- Insulates the end of a wound motor tooth and guides the wire round it; the same piece serves both ends. Datum: tooth's end face, z away from the steel; x outward from the motor axis.
- Tooth 4.2 wide with 0.2 film on each side; holes Ø0.9 at x = 14 and 20.
- Coil of Ø0.87 wire between x = 14.5 and 19.8. Its first layer stands 0.9 above the wire's seat, and its whole head 3.5.
- A ring of bore Ø42 lies outside, 0.8 high. The rotor side must stay outside Ø26.
- A circuit board rests on the rear caps at z = 5.
- Winding tension; about 130 °C; potted later.
- 240,000 a year.

Winding pushes the wire both inward and outward, so the cap is a saddle between two walls. The saddle is 4.6 wide, flush with the film, and 1 mm high with 1 mm corner radii that the wire can follow.

The outer crown is 5 mm high: it covers the coil's head and carries the board 0.5 mm clear of it. Its back follows Ø41.8, inside the ring. The inner lip needs only 2.6 mm to hold the first layer. Two slots, 1 wide and 2 deep, cut the crown's top.

PBT-GF30 is moulded, parted at the tooth face, with slight draft on both walls. Two hexagonal pegs, 0.99 across corners, crush into the Ø0.9 holes. They hold the cap for winding without glue and forgive small mould errors.

CAD program (CadQuery, mm):

```python
"""End cap."""

import math
import cadquery as cq

edge = 0.3
wall_draft = 1
tooth_w = 4.2
yoke_x = 20
shoe_x = 14.3
cap_peg_x, cap_peg_d = (14, 20), 0.9  # in the shoe and the yoke, where they take least from the flux
peg_h = 2
peg_fit = 0.09
liner_t = 0.2
end_cap_h, crown_w, crown_d, crown_slot, saddle_r = 5, 6.8, 41.8, (1, 1.7, 2), 1
lip_x, lip_h, lip_bore = shoe_x + liner_t, 2.6, 26.4


def peg(hole):
    """Hexagonal, from z = 0 downward: its corners are crushed in a round hole of that size."""
    return (
        cq.Workplane("XY")
        .polygon(6, hole + peg_fit)
        .extrude(-peg_h)
        .faces("<Z")
        .edges()
        .chamfer(edge / 2)
    )


saddle_y, crown_x = tooth_w / 2 + liner_t, yoke_x - liner_t


def make_end_cap():
    """Carries the coil's head over the tooth on a flat saddle, between a lip and a slotted crown."""
    crown_y = crown_w / 2
    crown_corner_x = math.sqrt((crown_d / 2) ** 2 - crown_y**2)
    crown = (
        cq.Workplane("XY")
        .moveTo(crown_x, -crown_y)
        .lineTo(crown_corner_x, -crown_y)
        .threePointArc((crown_d / 2, 0), (crown_corner_x, crown_y))
        .lineTo(crown_x, crown_y)
        .close()
        .extrude(end_cap_h, taper=wall_draft / 2)
    )

    lip_corner_x = math.sqrt((lip_bore / 2) ** 2 - saddle_y**2)
    lip = (
        cq.Workplane("XY")
        .moveTo(lip_x, -saddle_y)
        .lineTo(lip_x, saddle_y)
        .lineTo(lip_corner_x, saddle_y)
        .threePointArc((lip_bore / 2, 0), (lip_corner_x, -saddle_y))
        .close()
        .extrude(lip_h, taper=wall_draft / 2)
    )

    flat_y = saddle_y - saddle_r
    arc_mid = saddle_r * math.sqrt(0.5)
    saddle = (
        cq.Workplane("YZ", origin=(lip_x - edge, 0, 0))
        .moveTo(-saddle_y, 0)
        .lineTo(saddle_y, 0)
        .threePointArc((flat_y + arc_mid, arc_mid), (flat_y, saddle_r))
        .lineTo(-flat_y, saddle_r)
        .threePointArc((-flat_y - arc_mid, arc_mid), (-saddle_y, 0))
        .close()
        .extrude(crown_x - lip_x + 2 * edge)
    )

    slots = (
        cq.Workplane("YZ", origin=(crown_x - 0.1, 0, 0))
        .pushPoints([(crown_slot[1], end_cap_h), (-crown_slot[1], end_cap_h)])
        .rect(crown_slot[0], 2 * crown_slot[2])
        .extrude(2)
    )

    cap = crown.union(lip).union(saddle).cut(slots)
    for x in cap_peg_x:
        cap = cap.union(peg(cap_peg_d).translate((x, 0, 0)))
    return cap


result = make_end_cap()
```
